A toy grabber's hollow head needs a front closure that also guides a sliding sleeve. Datum: front of this piece, Z into the head.

- Mouth to fill: a 63 mm circle, less three circles of radius 7 centred at radius 33, at 90°, 210° and 330°. Also less two corners, next to points (±26.5, 23). Their edges lie 7.5 mm inward of each point, square to 60° or 120°, and 6.1 mm beside it toward x = 0.
- Screw posts: ends at z = 5, radius 20, at 30°, 150° and 270°, for 2.6 x 8 pan-head screws with 4.9 mm heads.
- Sleeve: 19.4 mm across at its root, which lies 36 mm from its end, narrowing 0.6° a side. Ridges 2.2 wide reach radius 13 at 90° and 11.6 at 210° and 330°. At rest its end is at z = 4.7; it slides 24 mm further in.
- The sleeve's tray comes to z = -1.8.
- 100,000 a year.

Guidance is hardest with the claw open, when only 4.7 mm of sleeve is in the hole. A bare plate would offer little length, so a collar carries the guide back to z = 5.5.

The hole copies the sleeve and its three ridges with 0.1 mm a side at the tightest point. The sleeve's draft makes that about 0.45 mm with the claw open and 0.2 at full pull, where the squeeze is hardest. Because one slot is larger, the sleeve enters one way only.

The plate is 1.8 mm thick and follows the mouth with 0.25 mm of play. Its rear edge has a chamfer as lead-in, and the mould parts there. The screw heads sit in wells 8 mm wide and 3.5 deep, so they stay clear of the approaching tray. The well floors, 1.5 mm thick, rest on the posts.

All of this draws along Z, so an ABS moulding needs no slide.

The part in CadQuery (millimetres):

```python
"""Hub face. Z along the stem from its front."""

import math
import cadquery as cq

WALL = 1.5
DRAFT = 1  # degrees
FINE_DRAFT = 0.6  # on ribs, bores and sliding faces
PLAY = 0.25  # a side, between pieces that slide
LEAD = 0.4  # lead-in chamfers
CLEAR_D = 2.9
HUB_R = 33
LOBE_ANGLES = (90, 210, 330)
LOBE_R = 7
FLUTE_SIDE, FLUTE_BACK = 4.6, 6  # the drum is cut back above the hooks of the two paired fingers
FACE_T = 1.8
FACE_COLLAR_H = 5.5
FACE_WELL_D = 8
FACE_WELL_H = 3.5
FACE_PARTING = FACE_T - LEAD
FACE_SCREW_R = 20
FACE_SCREW_ANGLES = (30, 150, 270)
SLEEVE_D = 19.4
RIDGE_W, RIDGE_REACH = 2.2, (13, 11.6, 11.6)  # one ridge is larger, so that the cap goes in one way only
SLEEVE_PLAY = 0.1  # a side in the hub's face, at the sleeve's root; its draft adds 0.1 with the trigger pulled and 0.35 with it released
PAIR_X, PAIR_Y, PAIR_ANGLE = 26.5, 23, 30
SEATS = [((PAIR_X, PAIR_Y), 90 - PAIR_ANGLE, -1), ((-PAIR_X, PAIR_Y), 90 + PAIR_ANGLE, 1)]  # place on the hub, outward way, open side


def turned(shape, angle):
    """The shape turned about Z."""
    return shape.rotate((0, 0, 0), (0, 0, 1), angle)


def spread(start, end, angle):
    """How far a drafted wall moves sideways from start to end."""
    return abs(end - start) * math.tan(math.radians(angle))


def cone(diameter, start, end, angle=DRAFT):
    """A round pin along Z that has its diameter at start and narrows toward end; a negative angle widens it."""
    pin = cq.Solid.makeCone(
        diameter / 2,
        diameter / 2 - spread(start, end, angle),
        abs(end - start),
        cq.Vector(0, 0, start),
        cq.Vector(0, 0, math.copysign(1, end - start)),
    )
    return turned(cq.Workplane(obj=pin), 90)


def flute(seat, start, end, grow, angle):
    """One of the two flutes in the drum, narrowing from start to end."""
    (x, y), way, side = seat
    back, wall, radius = -FLUTE_BACK - grow, -FLUTE_SIDE - grow, 0.8 + grow
    outward = (math.cos(math.radians(way)), math.sin(math.radians(way)), 0)
    return (
        cq.Workplane(cq.Plane(origin=(x, y, start), xDir=outward, normal=(0, 0, 1)))
        .moveTo(back + radius, side * wall)
        .lineTo(HUB_R, side * wall)
        .lineTo(HUB_R, side * HUB_R)
        .lineTo(back, side * HUB_R)
        .lineTo(back, side * (wall + radius))
        .tangentArcPoint((back + radius, side * wall), relative=False)
        .close()
        .extrude(end - start, taper=angle)
    )


def hub_plate(end, angle):
    """A plate that fills the room in the hub, a circle less the three lobes and the two flutes; it narrows from the parting to end."""
    inset = WALL + PLAY
    plate = cone(2 * (HUB_R - inset), FACE_PARTING, end, angle)
    lobe = cone(2 * (LOBE_R - WALL + inset), FACE_PARTING, end, -angle).translate((HUB_R, 0, 0))
    for lobe_angle in LOBE_ANGLES:
        plate = plate.cut(turned(lobe, lobe_angle))
    for seat in SEATS:
        plate = plate.cut(flute(seat, end, FACE_PARTING, inset + spread(FACE_PARTING, end, angle), angle))
    return plate


def sleeve(end, grow=0):
    """The cap's sleeve with its three ridges, widening from the parting to end."""
    body = cone(SLEEVE_D + 2 * grow, FACE_PARTING, end, -FINE_DRAFT)
    wide = grow + spread(FACE_PARTING, end, FINE_DRAFT)
    for angle, reach in zip(LOBE_ANGLES, RIDGE_REACH):
        ridge = (
            cq.Workplane("XY", origin=(0, 0, end))
            .rect(reach + wide, RIDGE_W + 2 * wide, centered=(False, True))
            .extrude(FACE_PARTING - end, taper=FINE_DRAFT)
        )
        body = body.union(turned(ridge, angle))
    return body


# a plate that fills the hub's mouth, a collar that guides the sleeve, and three screw wells
face = (
    hub_plate(0, DRAFT)
    .union(hub_plate(FACE_T, 45))
    .union(cone(SLEEVE_D + 2 * PLAY + 2 * WALL, FACE_T, FACE_COLLAR_H))
    .cut(sleeve(0, SLEEVE_PLAY))
    .cut(sleeve(FACE_COLLAR_H, SLEEVE_PLAY))
)
face = face.newObject(face.faces("<Z").val().innerWires()[0].Edges()).chamfer(LEAD)

boss = cone(FACE_WELL_D + 2 * WALL, FACE_T, FACE_WELL_H + WALL).translate((FACE_SCREW_R, 0, 0))
well = cone(FACE_WELL_D, 0, FACE_WELL_H).translate((FACE_SCREW_R, 0, 0))
bore = cone(CLEAR_D + 0.1, FACE_WELL_H, FACE_WELL_H + WALL).translate((FACE_SCREW_R, 0, 0))
for angle in FACE_SCREW_ANGLES:
    face = face.union(turned(boss, angle)).cut(turned(well, angle)).cut(turned(bore, angle))

result = face
```
